A spool gear needs its driving gear. The spool's wheel has 68 teeth of module 2, 20° pressure angle, 8 mm wide. The shaft centres are 85 mm apart, and the ratio must be 4:1.

The driving gear sits on a gearmotor shaft of 10 mm diameter with a 3 mm key. The shaft sticks out 18.5 mm from a plate; from that plate's face the wheel occupies 9.3 to 17.3 mm. Nothing of the gear may touch the plate, and it must not creep along the shaft.

The spool takes at most 31 N m, which with 95% efficiency asks 8.2 N m here. Speed is up to 80 rpm in both directions. The place is splashed with fresh, sometimes brackish water and gets little grease. Two a year.

Ratio and centres fix 17 teeth of module 2, with a 34 mm pitch circle. Each tooth works four times as often as the wheel's and gets wet, so I choose stainless 316. The blank is turned and the teeth are hobbed, which needs no special tool at this module.

The toothed part is 10 mm wide and overlaps the 8 mm wheel by 1 mm each side, so small errors in position cost no contact. Tooth load is 8.2 / 0.017 = 480 N. With a form factor near 0.3, bending stress is 480 / (8 × 2 × 0.3) = 100 MPa, about half the yield.

A 22 mm hub brings the length to 17 mm, which ends 1.3 mm from the plate. It gives the key its full length and holds an M4 set screw, at 90° to the keyway, against creeping. The hub is smaller than the tooth roots, so the hob runs out freely.

CAD program (CadQuery, mm):

```python
"""Pinion. z is from the toothed end toward the plate, whose face is at z = 18.3."""

import math
import cadquery as cq


def polar(r, angle):
    return r * math.cos(math.radians(angle)), r * math.sin(math.radians(angle))


LEAD = 0.5  # lead-in chamfer
MODULE = 2
PINION_TEETH = 17
BACKLASH = 0.15
PINION_T = 10
OUTPUT_D = 10
KEY_W = 3
KEY_TOP = 6.4
PINION_HUB = 22
PINION_L = 17
PINION_SCREW_Z = 13.5


def gear(teeth, thickness):
    """Involute teeth of 20 degrees, the first on the x axis."""
    pitch = MODULE * teeth / 2
    base, root, tip = pitch * math.cos(math.radians(20)), pitch - 1.25 * MODULE, pitch + MODULE

    def involute(r):
        pressure = math.acos(min(base / r, 1))
        return math.tan(pressure) - pressure

    def half(r):
        return math.degrees((math.pi * MODULE / 2 - BACKLASH) / (2 * pitch) + involute(pitch) - involute(r))

    start = root + 0.38 * MODULE
    radii = [max(base, start) + (tip - max(base, start)) * f for f in (0, 0.45, 1)]
    foot = half(start) + math.degrees(0.28 * MODULE / root)
    low, middle, high = [polar(r, half(r)) for r in radii]
    flank = [polar(root - 0.02, foot), *[polar(r, half(r)) for r in sorted({start, radii[0]})]]

    tooth = (
        cq.Workplane("XY")
        .polyline([(root - 1, 0), *[(x, -y) for x, y in flank]])
        .threePointArc((middle[0], -middle[1]), (high[0], -high[1]))
        .lineTo(*high)
        .threePointArc(middle, low)
        .polyline(flank[-2::-1], includeCurrent=True)
        .close()
        .extrude(thickness)
    )
    body = cq.Workplane("XY").circle(root).extrude(thickness)
    for i in range(teeth):
        body = body.union(tooth.rotate((0, 0, 0), (0, 0, 1), i * 360 / teeth))
    return body


hub = cq.Workplane("XY").workplane(offset=PINION_T).circle(PINION_HUB / 2).extrude(PINION_L - PINION_T)
bore = cq.Workplane("XY").circle(OUTPUT_D / 2).extrude(PINION_L)
key = cq.Workplane("XY").box(KEY_TOP, KEY_W, PINION_L, centered=(False, True, False))
screw = cq.Workplane("ZX").center(PINION_SCREW_Z, 0).circle(4 / 2).extrude(PINION_HUB)

pinion = (
    gear(PINION_TEETH, PINION_T)
    .union(hub)
    .cut(bore)
    .faces(">Z")
    .edges()
    .chamfer(LEAD)
    .cut(key)
    .cut(screw)
)

result = pinion
```
